Two posts carry a serving robot's head, and one bracket joins them to everything in it. Datum: midway between the posts, on their top ends; x to the rear, y sideways, z up, in mm. Yearly number 4,000.

- Posts: M6 screws at (±14, ±107).
- Computer, 66 x 110: M3 at (-4, ±61) and (44, ±61).
- Liner tabs: M4 at (48, ±82). Chin camera: M4 at (-21, ±25), its cable between.
- Cable bushings for 24 mm holes: (0, ±80).
- Beak support: it bears on an upright plane at x 66, facing rear, with its own M4 threads at y ±25, z 79. A rear camera is screwed to the same plane, M4 at ±35, z 43. Cables cross that plane at z 45, over a width of 50.
- The front panel has two ribs, 2 thick, at y ±88, reaching back to x -19 at the bracket's level. The bracket must centre the panel by them.
- Worst load: a 200 N slap on the stop button at (155, -61), through the beak support.

The slap sets the thickness. It acts 89 mm behind the upright, so it bends it with 17.8 N m. The upright is 136 mm wide, but at the cable slot and the camera's screws only 78 mm remain. In 4.76 mm plate that is 17,800 / 295 = 60 MPa, against about 190 MPa for 5052-H32. Steel sheet of 1.9 mm would weigh more and see about 380 MPa.

The thick plate also takes M3 and M4 threads directly, so the computer, camera and liner screws need no nuts. This alloy bends cold; the inner radius is 6 mm.

One bend gives a level plate across both posts and an upright 101 mm high. The plate narrows to 102 mm at the front, where only the chin camera is screwed on. Two notches, 6 mm wide, take the panel's ribs. Their inner flanks lie at y = ±86.7 and leave 0.3 mm to each rib, which centres the panel, while the outer flanks stay clear.

The part in CadQuery (millimetres):

```python
"""Head bracket, in the robot's coordinates: the brief's datum lies at (-145, 0, 945), with the axes the same way round."""

import cadquery as cq

SPAN = 300  # cuts across the robot reach this far to each side
LINER_TAB = (-97, 82)
HEAD_T = 4.76
HEAD_BEND_R = 6
CLEAR = {3: 3.4, 4: 4.5, 5: 5.5, 6: 6.6}  # clearance holes, ISO 273
POST = (40, 20)
POST_X = -145
POST_Y = 107
POST_TOP = 945
SCREW_PORT_PITCH = 28
POST_BACK = POST_X + POST[0] / 2
POST_FRONT = POST_X - POST[0] / 2
PANEL_FORK = (-164, 88)
PANEL_FORK_T = 2
HEAD_Z = POST_TOP + HEAD_T
CHIN_SCREW = (-166, 25)
DISH_SCREW = (35, 988)
RISER_X, RISER_TOP, RISER_SCREW = -79, 1046, (25, 1024)  # the head bracket's upright: rear face, top, screws y and z
RISER_SLOT_Z = 990
TABLET_X = -125
TABLET_SCREW = (24, 61)
BUSHING = (24, 20, 27)
BUSHING_Y = 80
SIDES = (-1, 1)


def both(points):
    """Each point in plan, left and right."""
    return [(x, s * y) for x, y in points for s in SIDES]


def corners(x, y):
    return both([(-x, y), (x, y)])


POST_HOLES = both([(POST_X + s * SCREW_PORT_PITCH / 2, POST_Y) for s in SIDES])


def plan_of(half_outline):
    """An upright prism on an outline that is the same left and right."""
    outline = [(x, -y) for x, y in half_outline] + half_outline[::-1]
    return cq.Workplane("XY").polyline(outline).close().extrude(1200)


TABLET_HOLES = [(TABLET_X + x, y) for x, y in corners(*TABLET_SCREW)]

x, tab_edge = RISER_X - HEAD_T, LINER_TAB[0] + 5
front = CHIN_SCREW[0] - 7
bracket = (
    cq.Workplane("XZ")
    .polyline([(x, RISER_TOP), (x, HEAD_Z), (front, HEAD_Z), (front, POST_TOP), (RISER_X, POST_TOP), (RISER_X, RISER_TOP)])
    .close()
    .extrude(POST_Y + POST[1] / 2, both=True)
    .edges(cq.selectors.NearestToPointSelector((x, 0, HEAD_Z)))
    .fillet(HEAD_BEND_R)
    .edges("|Y and >X and <Z")
    .fillet(HEAD_BEND_R + HEAD_T)
)
bracket = bracket.intersect(
    plan_of([(-SPAN, 42), (CHIN_SCREW[0] - 8, 42), (POST_FRONT - 3, 96), (POST_FRONT - 3, 120), (POST_BACK, 120), (tab_edge, 91), (tab_edge, 68), (0, 68)])
)

plate = cq.Workplane("XY", origin=(0, 0, POST_TOP))
for d, holes in ((CLEAR[6], POST_HOLES), (3, TABLET_HOLES), (4, both([LINER_TAB, CHIN_SCREW])), (BUSHING[0], both([(POST_X, BUSHING_Y)]))):
    bracket = bracket.cut(plate.pushPoints(holes).circle(d / 2).extrude(HEAD_T))

riser = cq.Workplane("YZ", origin=(x, 0, 0))
for d, (y, z) in ((CLEAR[4], RISER_SCREW), (4, DISH_SCREW)):
    bracket = bracket.cut(riser.pushPoints([(-y, z), (y, z)]).circle(d / 2).extrude(HEAD_T))

# cable ways
bracket = bracket.cut(
    plate.center(CHIN_SCREW[0] - 4, 0).box(20, 12, HEAD_T, centered=(True, True, False)).edges("|Z").fillet(5)
).cut(
    riser.center(0, RISER_SLOT_Z).box(50, 16, HEAD_T, centered=(True, True, False)).edges("|X").fillet(7)
)

# the notches' inner flanks centre the front panel
bracket = bracket.cut(
    plate.pushPoints(both([(PANEL_FORK[0] - 10, PANEL_FORK[1] + 1.7)])).rect(20, PANEL_FORK_T + 4).extrude(HEAD_T)
)

result = bracket
```
